The floor of a film carriage, which rides up and down behind a mast. Positions are from the mast's centre line, left positive, and from the front face of the carriage's upright.

- Upright: a steel channel from -62 to 85 mm, 45 mm deep, standing on this part.
- Brake roller's pin: (15, 179), M8 from below.
- Two idler pins: (66, 221) and (-36, 221), M6 from below.
- Reel spindle: (240, 171), M10 countersunk screw from below, with a 60 mm washer under the reel.
- Load: a 20 kg reel, and half of 150 N of film pull at the roller's pin.
- Switches on the cart reach 10 mm behind the upright's face, from 135 mm leftward.
- A soft foot guard covers the underside.
- 500 a year, indoors.

The reel stands far out to the left, so the plate is bent at the lobe's root, and both bent and twisted where it leaves the upright. At the lobe's root it is 145 mm wide. At 8 mm thick, the reel's 196 N at 151 mm makes 29.6 Nm and 19 MPa. At the ends of the upright's flanges it is 155 mm wide. There the reel hangs 126 mm further back and 228.5 mm left of the plate's middle: 24.7 Nm of bending and 44.8 Nm of twist make 15 MPa and 14 MPa of shear, together about 29 MPa. That is low, but the spindle has to stand straight, so stiffness counts for more than strength.

A flat plate keeps every pin on one face. It is laser-cut from S235 and welded to the upright, with a 4 mm ledge round the channel for the weld.

The outline follows the load: one part under upright and rollers, and a rounded lobe round the spindle that ends 45 mm beyond its axis. The lobe starts about 100 mm behind the upright's face, well clear of the switches on the cart.

The spindle's hole is countersunk from below, so the screw's head lies flush above the foot guard. The other holes are plain: 9 mm for the roller and 6.6 mm for the idlers.

CAD program (FreeCAD, mm):

```python
"""Carriage base.

y = 0 is the cart's rear axle, and the upright's front face is at y = 289; z = 0 is the ground, and the plate's underside is drawn at 740.
"""

import math
import FreeCAD as App
import Part
from FreeCAD import Vector

HEAD_X = (-62, 85)
SLIDE_Y = 251
SLIDE_T = 8
TONGUE_D = 30
BACK_Y = SLIDE_Y + SLIDE_T + TONGUE_D
BASE_Z, BASE_T = 740, 8
ROLLER_AT = (15, 468)
IDLERS_AT = [(66, 510), (-36, 510)]
REEL_AT = (240, 460)
CLEAR = {3: 3.4, 4: 4.5, 5: 5.5, 6: 6.6, 8: 9, 10: 11, 12: 13.5, 16: 17.5}


def outline(points, z):
    """A face from its corners (a, b) or (a, b, radius)."""
    spots = [Vector(p[0], p[1], z) for p in points]
    runs = []
    for k, p in enumerate(spots):
        if len(points[k]) < 3:
            runs.append([p])
            continue
        a = (spots[k - 1] - p).normalize()
        b = (spots[(k + 1) % len(spots)] - p).normalize()
        half, r = a.getAngle(b) / 2, points[k][2]
        middle = (a + b).normalize()
        runs.append([p + a * (r / math.tan(half)), p + middle * (r / math.sin(half) - r), p + b * (r / math.tan(half))])
    edges = []
    for run, after in zip(runs, runs[1:] + runs[:1]):
        if len(run) > 1:
            edges.append(Part.Arc(*run).toShape())
        if (run[-1] - after[0]).Length > 1e-6:
            edges.append(Part.LineSegment(run[-1], after[0]).toShape())
    return Part.Face(Part.Wire(edges))


def drill(spots, d):
    """Holes square to the plate, right through."""
    return [Part.makeCylinder(d / 2, BASE_T + 2, Vector(x, y, BASE_Z - 1)) for x, y in spots]


def countersink(point, size):
    """The seat of an ISO 10642 head."""
    head = 2.24 * size
    return Part.makeCone(head / 2, size / 2, (head - size) / 2, point)


def base_outline():
    (x0, x1), (x, y) = HEAD_X, REEL_AT
    return outline([(x0 - 4, BACK_Y - 4, 4), (x1 + 4, BACK_Y - 4, 4), (x1 + 4, y - 70, 40), (x + 45, y - 45, 45), (x + 45, y + 45, 45), (x1, y + 75, 30), (x0 - 4, y + 75, 22)], BASE_Z)


part = base_outline().extrude(Vector(0, 0, BASE_T))
for hole in drill(IDLERS_AT, CLEAR[6]) + drill([ROLLER_AT], CLEAR[8]) + drill([REEL_AT], CLEAR[10]):
    part = part.cut(hole)
part = part.cut(countersink(Vector(*REEL_AT, BASE_Z), 10))

result = part
Part.show(result)
```
